A robot's connector plate is screwed over an opening in the base, and this gasket keeps coolant splash (IP54) and oil mist out of that joint. From the opening's centre, the opening measures 160 × 130 mm with 12 mm corners and the plate 184 × 154 mm with 10 mm corners; ten M4 screws pass through at 86 mm to each side (heights −66, 0 and 66) and at 29 mm to each side (heights −71 and 71). The screws' threads go right through the frame into the base, and thread locker seals them. Both faces are flat and machined, the plate should stand no more than 1 mm off the frame, and 400 gaskets are needed a year.

Oil mist rules out natural rubber, so I take NBR sheet. It is 1 mm thick and is squeezed to 0.8: a fifth of its thickness is enough between two machined faces and keeps the plate close.

The outline follows the plate and the inside follows the opening, which leaves a band 12 mm wide all round. The screw holes are 4.5 mm and lie in the middle of the band, with 3.75 mm of rubber on each side, so the seal runs unbroken inside the screws. A steel-rule die cuts outline, window and all ten holes in one stroke, and the holes then locate the gasket on its screws.

CAD program (CadQuery, mm):

```python
"""Panel gasket."""

import cadquery as cq

GASKET = 1
PANEL = (184, 154, 6)
PANEL_WINDOW = (160, 130)
PANEL_SCREWS = [*((y, z) for y in (-86, 86) for z in (-66, 0, 66)), *((y, z) for y in (-29, 29) for z in (-71, 71))]
CLEARANCE = {3: 3.4, 4: 4.5, 5: 5.5, 6: 6.6}

PANEL_CORNER = 12

outside = (
    cq.Workplane("XY")
    .rect(*PANEL[:2])
    .extrude(GASKET)
    .edges("|Z")
    .fillet(PANEL_CORNER - 2)
)
inside = (
    cq.Workplane("XY")
    .rect(*PANEL_WINDOW)
    .extrude(GASKET)
    .edges("|Z")
    .fillet(PANEL_CORNER)
)
screws = cq.Workplane("XY").pushPoints(PANEL_SCREWS).circle(CLEARANCE[4] / 2).extrude(GASKET)

result = outside.cut(inside).cut(screws)
```
